Each front wheel of a small carrier turns about an upright kingpin. This arm turns it. Datum: the kingpin's axis.
- It is fixed to a steel barrel of 36 mm diameter.
- A rod's M10 joint screw stands 102.3 mm to the rear and 40.3 mm toward the cart's middle.
- The axle's yoke has a flat face 36 mm toward the middle, which ends 30 mm behind the axis. The arm must strike that corner at 27 degrees of lock and go no further.
- The rod pushes or pulls with up to 920 N, and with about 1.7 kN in a rare kerb strike.
- The screw clamps a rod's joint onto one face at the eye and pulls on the other, so both faces there must be flat.
- On the left wheel the same screw also holds the steering motor's rod, under a 19 mm spacer below the arm. The centres of the two joints are 41 mm apart in height, and a kerb strike on the right wheel passes from one rod to the other through this arm.
- Road dirt and rain. 600 a year; the left and right wheels use the same part turned over.

The ring, the stop and the eye can all lie in one plane, so this is a flat plate: 8 mm S355, laser-cut and welded round the barrel. Without bends it can be turned over for the other side.

The ring round the barrel has a 25 mm radius, 7 mm of metal for the weld. The arm's inner edge doubles as the stop. To lie on the yoke's corner at 27 degrees it must run 36 cos 27° - 30 sin 27° = 18.5 mm from the axis, and it does so from the ring to 56 mm out. There the arm bends toward the eye.

At that bend it is about 24 mm wide and the rod's force acts some 50 mm away, so it sees roughly 60 MPa at 920 N and 110 MPa at a kerb from bending in its own plane. The left arm is also twisted, since its two rods pull 41 mm apart in height. At 920 N that is 38 N m and about 92 MPa of shear at the bend. When the right wheel strikes a kerb it is 1.7 kN x 41 mm = 70 N m, and 70 000 / (0.267 x 24 x 8²) = 170 MPa. S235 yields in shear at about 136 MPa, so an arm of it could stay twisted after that strike. That is why the plate is S355, which holds to about 205 MPa in shear. The eye has a 14 mm radius and a hole of 10.2 mm, drilled rather than cut, for a close fit on the screw.

The model, in build123d:

```python
"""Steering arm. +y is toward the middle of the cart."""

import math
from build123d import *

YOKE_W = 60
YOKE_THROAT = 36
BARREL_D = 36
ARM_L = 110
ARM_ANGLE = 21.5
ARM_T = 8  # of S355: in S235 the left arm could stay twisted after a kerb strike
ARM_RING = 25
ARM_EYE = 14
ARM_EYE_D = 10.2
LOCK_STOP = 27  # of the inner wheel


def polar(radius, angle, centre=(0, 0)):
    return (centre[0] + radius * math.cos(math.radians(angle)), centre[1] + radius * math.sin(math.radians(angle)))


ARM_EYE_AT = polar(ARM_L, ARM_ANGLE)
ARM_NECK = YOKE_THROAT * math.cos(math.radians(LOCK_STOP)) - YOKE_W / 2 * math.sin(math.radians(LOCK_STOP))  # this edge meets the yoke as the steering stop

eye = lambda angle: polar(ARM_EYE, angle, ARM_EYE_AT)
shoulder = (math.sqrt(ARM_RING**2 - ARM_NECK**2), ARM_NECK)
with BuildPart() as arm:
    with BuildSketch():
        with BuildLine():
            Polyline(eye(125), (56, ARM_NECK), shoulder)
            ThreePointArc(shoulder, (-ARM_RING, 0), polar(ARM_RING, -75))
            Polyline(polar(ARM_RING, -75), (60, -8), eye(-55))
            ThreePointArc(eye(-55), eye(35), eye(125))
        make_face()
        Circle(BARREL_D / 2 + 0.15, mode=Mode.SUBTRACT)
        with Locations(ARM_EYE_AT):
            Circle(ARM_EYE_D / 2, mode=Mode.SUBTRACT)
    extrude(amount=ARM_T / 2, both=True)

result = arm.part
```
